In an underwater vehicle (x to port, y aft, z up from this part's underside, mm) this horizontal member on the starboard side joins a side plate, inner face x = −196, to a 114 mm tube on x = 0, z = 24, whose 122 mm rear closure starts at y = 176 and whose camera at y = −210 looks up and down. It takes M5 side screws at y = ±26, ±192, ±240 and a guard's screw at x = −102 on a face at y = 275, all at z = 7.5; tube clamps at y = −176.5 and 150 (M5, x = −75 and −88); a lifting pillar (M6, −78, 0) pulling up 250 N; a corner block (M5, −188, ±8); and two 43 N thrusters below, four M3 on 20 mm circles at (−132.5, −223.3) and (−132.5, 231.3), turned 30°. Water must reach 100 mm ducts above at (−144, ±111); 150 are needed a year.

The part is wide, flat and full of holes, so I rout it from 15 mm HDPE, which does not corrode and just floats. That thickness puts the edge screws at mid-height.

Threads in an HDPE edge would be weak. Each edge screw therefore passes 7.5 mm of plastic into a flat steel nut, dropped into a pocket from above onto a 2.5 mm floor. A jig guides the edge drilling.

The pillar pulls 110 mm inboard of the corner block. At the pockets beside the block about 67 mm of full-depth width remains, so the stress is 250 × 110 / (67 × 15² / 6) = 11 MPa, under half of HDPE's yield.

Two bays of 52 mm radius open to the outer edge and leave the ducts' inlets free. The inner edge at x = −65 clears the tube by over 8 mm. It slants outward at the bow for the camera's view and steps out to x = −76 at the stern, at least 13 mm clear of the closure. The outer clamp screws bite into threads in the plate's face.

The part in CadQuery (millimetres):

```python
"""Left middle plate."""

import math
import cadquery as cq

CLEAR = {2.2: 2.4, 2.5: 2.9, 3: 3.4, 4: 4.5, 5: 5.5, 6: 6.6}
PLATE = 15
HALF_WIDTH = 196
MIDDLE_SCREWS_Y = (-240, -192, -26, 26, 192, 240)
PLATE_NUT, NUT_PLAY, NUT_RELIEF, NUT_WEB, EDGE_HOLE_DEPTH = (20, 10, 4), 0.2, 3.2, 7.5, 18  # a flat M5 nut: long, high, thick
NUT_FLOOR = (PLATE - PLATE_NUT[1]) / 2
NOSE_Y, TAIL_Y = -267, 275
RECESS_Y = -201
LOBE_X = 126
STERN_X, STERN_Y = 76, 170
MIDDLE_INNER, MIDDLE_FLOW_R = 65, 52
CLEAT = (16, 96, 25)
CLEAT_FEET_Y = (-8, 8)
GUARD_SCREW_X = 102
PILLAR_X = 78
FOOT_H = 52
FOOT_Z = -17
FOOT_SCREW_R = 10
LEVEL_X, LEVEL_FRONT_Y, LEVEL_REAR_Y, LEVEL_ANGLE = 124, -238, 246, 30
UPRIGHT_Y = 111
UPPER_FRONT = -194
LIP = 8
SPACER_L = 18
UPPER_CLAMPS_Y = (UPPER_FRONT - LIP + SPACER_L + PLATE / 2, 150)
CLAMP_BOLT_X = 75
SADDLE_SCREW_X = 88


def slope(degrees):
    return math.tan(math.radians(degrees))


def polar(radius, degrees):
    return radius * math.cos(math.radians(degrees)), radius * math.sin(math.radians(degrees))


def bolt_circle(diameter, count, first=90):
    return [polar(diameter / 2, first + 360 * k / count) for k in range(count)]


UP = (0, 0, 1)
UPRIGHT_X = HALF_WIDTH - FOOT_H
FOOT_HOLES = [(y, FOOT_Z + z) for y, z in bolt_circle(2 * FOOT_SCREW_R, 4)]
LEVEL = [cq.Plane(origin=(LEVEL_X, y, 0), xDir=UP, normal=(-slope(LEVEL_ANGLE), math.copysign(1, y), 0))
         for y in (LEVEL_FRONT_Y, LEVEL_REAR_Y)]
LEVEL_HOLES = [t.toWorldCoords((0, y, z)).toTuple()[:2] for t in LEVEL for y, z in FOOT_HOLES]
CLEAT_X = HALF_WIDTH - CLEAT[0] / 2

# Where screws enter the plate's edge: x, y and the bearing of the way out.
MIDDLE_EDGES = [*[(HALF_WIDTH, y, 0) for y in MIDDLE_SCREWS_Y], (GUARD_SCREW_X, TAIL_Y, 90)]


def nut_pocket():
    """Holds a flat nut by its ends, on a floor that sets it in line with its screw; the reliefs clear its corners."""
    long, thick = PLATE_NUT[0] + NUT_PLAY, PLATE_NUT[2] + NUT_PLAY
    origin = (-NUT_WEB - thick / 2, 0, NUT_FLOOR)
    reliefs = (
        cq.Workplane("XY", origin=origin)
        .rarray(1, long - NUT_RELIEF, 1, 2)
        .slot2D(thick + NUT_RELIEF, NUT_RELIEF)
        .extrude(PLATE)
    )
    return cq.Workplane("XY", origin=origin).rect(thick, long).extrude(PLATE).union(reliefs)


def make_middle_plate():
    """The +x half."""
    points = [(MIDDLE_INNER, RECESS_Y), (LOBE_X, NOSE_Y, 8), (HALF_WIDTH, NOSE_Y), (HALF_WIDTH, TAIL_Y), (STERN_X, TAIL_Y, 12),
              (STERN_X, STERN_Y + 10, 10), (MIDDLE_INNER, STERN_Y - 10, 10)]
    plate = cq.Workplane("XY").polyline([p[:2] for p in points]).close().extrude(PLATE)
    for x, y, radius in [p for p in points if len(p) > 2]:
        plate = plate.edges("|Z").edges(cq.selectors.NearestToPointSelector((x, y, PLATE / 2))).fillet(radius)

    # round-ended notches that open toward the outer side
    bays = (
        cq.Workplane("XY")
        .pushPoints([(UPRIGHT_X + MIDDLE_FLOW_R, y) for y in (-UPRIGHT_Y, UPRIGHT_Y)])
        .slot2D(4 * MIDDLE_FLOW_R, 2 * MIDDLE_FLOW_R)
        .extrude(PLATE)
    )
    plate = plate.cut(bays)

    screw = cq.Workplane("YZ", origin=(0, 0, PLATE / 2)).circle(CLEAR[5] / 2).extrude(-EDGE_HOLE_DEPTH)
    fastener = nut_pocket().union(screw)
    for x, y, out in MIDDLE_EDGES:
        plate = plate.cut(fastener.rotate((0, 0, 0), (0, 0, 1), out).translate((x, y, 0)))

    return (
        plate.faces(">Z").workplane(origin=(0, 0, 0))
        .pushPoints(LEVEL_HOLES)
        .hole(CLEAR[3])
        .pushPoints([(CLAMP_BOLT_X, y) for y in UPPER_CLAMPS_Y] + [(CLEAT_X, y) for y in CLEAT_FEET_Y])
        .hole(CLEAR[5])
        .pushPoints([(PILLAR_X, 0)])
        .hole(CLEAR[6])
        .pushPoints([(SADDLE_SCREW_X, y) for y in UPPER_CLAMPS_Y])  # M5
        .hole(2 * 2.5)
    )


result = make_middle_plate().mirror("YZ")
```
